Twenty a year are needed of the floor of a powder-dosing head, held at its rear end.

- Datum: underside, chamber axis; y rearwards.
- Rear: 9.1 mm groove, y=151 to 153; M4 from behind, x=±20, z=4.5.
- Load: 35 N at y=0.
- On top: rails, M2.5 from below at x=±22, y=−14/10/38/65, 3x8 dowels at y=−29/50; cylinder bracket, M4 from below at x=±17, y=74.
- Set in: plastic plate 16x68, corners 3.5, y=−22 to 46, underside z=6.5, M4 stud at y=36; drop tube 8 mm at y=20, its 11x3 flange (9 across flats, facing x) half sunk; earthing spring 4 mm at y=−31, foot z=2.5.
- Underneath: M3 at x=±4.5, y=9; M4 at x=9/18, y=54.
- Sides, x=±25, z=4.5: M3 at y=−34/2, M4 at y=84/138.
- Front, y=−40: M4 at x=±12, z=4.5.
- Fine powder, wet cleaning.

This plate locates the rails, the plastic plate and the tube, so I mill it from one flat bar of 316, which stands powder and washing. It is 50 mm wide, 193 mm long and 9 mm thick, which fits the groove with 0.1 mm of play and leaves 2.5 mm of metal above and below the M4 threads in its edges.

The pocket for the plastic plate is 2.5 mm deep and 0.1 mm larger than the plate. Below it a 9.1 x 12 mm seat, 1.5 mm deep, takes half the tube's flange and keeps it from turning. The tube's hole is reamed. The bracket's screw heads are sunk 4.5 mm from below.

A 26 x 40 mm window towards the rear leaves two 12 mm strips. At its far end, 144 mm from the load, the stress is 35 x 144 / 324 = 16 MPa. The sag is about 0.14 mm, reckoned as if the window ran the full length.

The part in CadQuery (millimetres):

```python
"""Support plate."""

import math
import cadquery as cq

UP = (0, 0, 1)
DOWN = (0, 0, -1)
BACK = (0, 1, 0)
FRONT = (0, -1, 0)
PITCH = {3: 0.5, 4: 0.7}
CLEAR = {2.5: 2.9, 3: 3.4, 4: 4.5}
DRILL_POINT = 140


def both(size):
    return (-size, size)


def grid(xs, ys, zs):
    return [(x, y, z) for x in xs for y in ys for z in zs]


def through(at, d):
    """Round cutters through the plate's whole thickness."""
    return cq.Workplane("XY").pushPoints(at).circle(d / 2).extrude(PLATE_T)


def blind(body, at, way, d, depth, pitch=0):
    """Cut blind holes with a drill point; a pitch makes them tapped holes with a deeper core."""
    core = d - pitch
    drilled = depth + 2 * pitch
    point = core / 2 / math.tan(math.radians(DRILL_POINT / 2))
    profile = [(0, 0), (d / 2, 0), (d / 2, depth)]
    if pitch:
        profile += [(core / 2, depth), (core / 2, drilled)]
    profile.append((0, drilled + point))
    cutter = cq.Workplane("XZ").polyline(profile).close().revolve(360, (0, 0, 0), (0, 1, 0)).val()
    for mouth in at:
        place = cq.Location(cq.Plane(origin=mouth, normal=way))
        body = body.cut(cq.Workplane(obj=cutter.moved(place)))
    return body


LOCATOR = (3, 8)
TIGHT = -0.02
PIN_ROOM = 0.2
REAM_ROOM = 0.6

SLIDE_STROKE = 20
HALF_W = 25
CARRIAGE_Y = 151
HOUSED = 2
PLATE_Y, PLATE_T, PLATE_SCREW_X = (-40, CARRIAGE_Y + HOUSED), 9, both(20)
THUMB_X = 12
RAIL_SCREW_X = 22
RAIL_SCREW_Y = (-14, 10, 38, 65)
RAIL_PIN_Y = (-29, 50)
SIDE_HOLE_Y = 2
LUG_Y = PLATE_Y[0] + 6
SHOE_W, SHOE_Y, SHOE_Z, SHOE_CORNER, SHOE_PLAY = 16, (-22, 46), (6.5, 21), 3.5, 0.1  # the plastic plate lies solid in its pocket, for powder is pressed against it
SHOE_STUD_Y = 36
PORT_Z = 15
WINDOW = (26, 40, 124, 5)  # width, length, middle, corner
BRACKET_Y = (70, 78)
CHEEK_LOW_Y = (84, 138)
OUTRIGGER_Y = 54
OUTRIGGER_SCREW_X = (9, 18)
DISCHARGE_D = 8
DISCHARGE_FLANGE = (11, 3)
FLANGE_SEAT = (9.1, 12, 2.2)
DOSE_FORK_Y = (4, 14, 24)
CONTACT_SPRING = {"wire": 0.4, "outer": 4, "active_coils": 6, "free_length": 10.5, "fitted_length": 8.5}  # 1.6 N; it earths the steel powder inlet that is screwed into the plastic plate
CONTACT_D = CONTACT_SPRING["outer"] + 0.2
PORT_D = 8
PORT_CONTACT = (0, -31, PORT_Z - PORT_D / 2 - CONTACT_SPRING["fitted_length"])
FLANGE_SINK = DISCHARGE_FLANGE[1] / 2  # the flange lies half in each plate and is clamped between them, which closes the powder's way
BRACKET_SCREWS = [(x, sum(BRACKET_Y) / 2) for x in both(17)]
BRACKET_SINK = (7.5, 4.5)  # counterbore: diameter, depth

plate = cq.Workplane("XY", origin=(0, sum(PLATE_Y) / 2, 0)).box(
    2 * HALF_W, PLATE_Y[1] - PLATE_Y[0], PLATE_T, centered=(True, True, False)
)

window = (
    cq.Workplane("XY", origin=(0, WINDOW[2], 0))
    .box(WINDOW[0], WINDOW[1], PLATE_T, centered=(True, True, False))
    .edges("|Z").fillet(WINDOW[3])
)
shoe_pocket = (
    cq.Workplane("XY", origin=(0, sum(SHOE_Y) / 2, SHOE_Z[0]))
    .box(SHOE_W + SHOE_PLAY, SHOE_Y[1] - SHOE_Y[0] + SHOE_PLAY, PLATE_T, centered=(True, True, False))
    .edges("|Z").fillet(SHOE_CORNER)
)
flange_seat = (
    cq.Workplane("XY", origin=(0, SLIDE_STROKE, SHOE_Z[0] - FLANGE_SINK))
    .box(FLANGE_SEAT[0], FLANGE_SEAT[1], FLANGE_SINK, centered=(True, True, False))
    .edges("|Z").fillet(FLANGE_SEAT[2])
)
plate = plate.cut(window).cut(shoe_pocket).cut(flange_seat)

# holes through the plate
plate = (
    plate
    .cut(through([(x, y) for x in both(RAIL_SCREW_X) for y in RAIL_SCREW_Y], CLEAR[2.5]))
    .cut(through(BRACKET_SCREWS, CLEAR[4]))
    .cut(cq.Workplane("XY").pushPoints(BRACKET_SCREWS).circle(BRACKET_SINK[0] / 2).extrude(BRACKET_SINK[1]))
    .cut(through([(x, OUTRIGGER_Y) for x in OUTRIGGER_SCREW_X], 4))
    .cut(through([(0, SLIDE_STROKE)], DISCHARGE_D))
    .cut(through([(x, sum(DOSE_FORK_Y[:2]) / 2) for x in both(4.5)], 3))
    .cut(through([(0, SHOE_STUD_Y)], CLEAR[4]))
)

# flat-bottomed seat of the contact spring
plate = plate.cut(
    cq.Workplane("XY", origin=PORT_CONTACT).circle(CONTACT_D / 2).extrude(PLATE_T - PORT_CONTACT[2])
)

# reamed holes for the rails' dowel pins
plate = blind(
    plate, grid(both(RAIL_SCREW_X), RAIL_PIN_Y, [PLATE_T]), DOWN,
    LOCATOR[0] + TIGHT, LOCATOR[1] / 2 + PIN_ROOM + REAM_ROOM,
)

# tapped holes in the plate's edges
plate = blind(plate, grid(both(THUMB_X), PLATE_Y[:1], [PLATE_T / 2]), BACK, 4, 9, PITCH[4])
plate = blind(plate, grid(PLATE_SCREW_X, PLATE_Y[1:], [PLATE_T / 2]), FRONT, 4, 8.5, PITCH[4])
for side in (-1, 1):
    inward = (-side, 0, 0)
    plate = blind(plate, grid([side * HALF_W], CHEEK_LOW_Y, [PLATE_T / 2]), inward, 4, 8.5, PITCH[4])
    plate = blind(plate, grid([side * HALF_W], (LUG_Y, SIDE_HOLE_Y), [PLATE_T / 2]), inward, 3, 6, PITCH[3])

result = plate
```
